Propeller blades on a drone fold by hand for transport. Each swings on the small piece asked for here, which also has to keep the blade's pull off the screw.
- Below: a hub with an 8 mm recess, 1.5 mm deep, and an M4 thread under it.
- Above: a plate 1.9 mm thick with a 5.5 mm hole. The M4 screw's head clamps this plate. It runs across to the opposite blade's bush, so the two blades' pulls balance in it.
- Between hub face and plate, 9.5 mm: a shim of 0.8, the blade's eye of 8 with an 8.2 mm bore, and a wave spring at 0.7 mm. The spring's load must not depend on how hard the screw is tightened.
- Pull: 1,260 N across the axis, at the eye's middle.
- The blade must stay free to turn. Salt air.
- Needed: 800 a year.

If the screw squeezed the blade, tightening it would lock the fold. So the bush is a solid distance piece: 1.5 + 9.5 = 11 mm from the recess's floor to a shoulder under the plate. The screw can be tight while the spring keeps its 0.7 mm.

The body is 7.97 mm across. It drops into the 8 mm recess and leaves the blade free to turn. Above the shoulder a 5.47 mm spigot enters the plate for 1.7 mm, 0.2 mm short of its top, so the screw's head still bears on the plate. Both ends are thus held sideways, and a 4.2 mm bore clears the screw.

Loaded at its middle, the 11 mm body sees 1,260 × 11/4/46 = 75 MPa in bending. The spigot's 9.6 mm² take half the pull, 65 MPa in shear. Turned 303 stainless carries both; it is passivated, but resists salt less than 304 does.

CAD program (build123d, mm):

```python
"""Blade bush, drawn about its own axis, at its height on the rotor: z runs up, with the recess's floor at 54.5 and the hub's face at 56."""

from build123d import *

HUB_TOP = 56
BLADE_ROOT_T = 8
BUSH_D, BUSH_SPIGOT, BUSH_BORE, BUSH_FIT, BUSH_SEAT = 8, 5.5, 4.2, 0.03, HUB_TOP - 1.5
BLADE_WASHER, BLADE_SPRING = (14, 8.2, 0.8), (14, 8.4, 0.7)  # outside, bore, fitted height: a shim under the blade, and over it a wave spring whose 60 N hold it folded
BLADE_Z = HUB_TOP + BLADE_WASHER[2] + BLADE_ROOT_T / 2
CLAMP_Z = BLADE_Z + BLADE_ROOT_T / 2 + BLADE_SPRING[2]
BUSH_OUTSIDE = [((BUSH_D - BUSH_FIT) / 2 - 0.3, BUSH_SEAT), ((BUSH_D - BUSH_FIT) / 2, BUSH_SEAT + 0.3), ((BUSH_D - BUSH_FIT) / 2, CLAMP_Z), ((BUSH_SPIGOT - BUSH_FIT) / 2, CLAMP_Z),
                ((BUSH_SPIGOT - BUSH_FIT) / 2, CLAMP_Z + 1.4), ((BUSH_SPIGOT - BUSH_FIT) / 2 - 0.2, CLAMP_Z + 1.7)]
BASE = (Align.CENTER, Align.CENTER, Align.MIN)
CUT = Mode.SUBTRACT


def outline(points, plane=Plane.XY, r=0, inset=0):
    with BuildSketch(plane) as shape:
        Polygon(*points, align=None)
        if inset:
            offset(amount=-inset, kind=Kind.INTERSECTION)
        if r:
            fillet(shape.vertices(), r)
    return shape.sketch


def turned(points, axis=Axis.Z, mode=Mode.ADD):
    """Revolves (radius, length) points about the axis, closed along it."""
    closed = [(0, points[0][1])] * bool(points[0][0]) + list(points) + [(0, points[-1][1])] * bool(points[-1][0])
    section = outline(closed, Plane.XZ) if axis == Axis.Z else outline([(a, r) for r, a in closed] if axis == Axis.X else closed)
    revolve(section, axis, mode=mode)


def rod(at, along, d, length, mode=Mode.ADD):
    """A cylinder from a point, or one from each of a list of points."""
    with Locations(*[Plane(p, z_dir=along) for p in (at if isinstance(at, list) else [at])]):
        Cylinder(d / 2, length, align=BASE, mode=mode)


def hole(at, along, d, depth):
    rod(at, along, d, depth, CUT)


PZ = (0, 0, 1)
points = BUSH_OUTSIDE
bore = BUSH_BORE

with BuildPart() as part:
    turned(points)
    hole((0, 0, points[0][1]), PZ, bore, points[-1][1] - points[0][1])

result = part.part
```
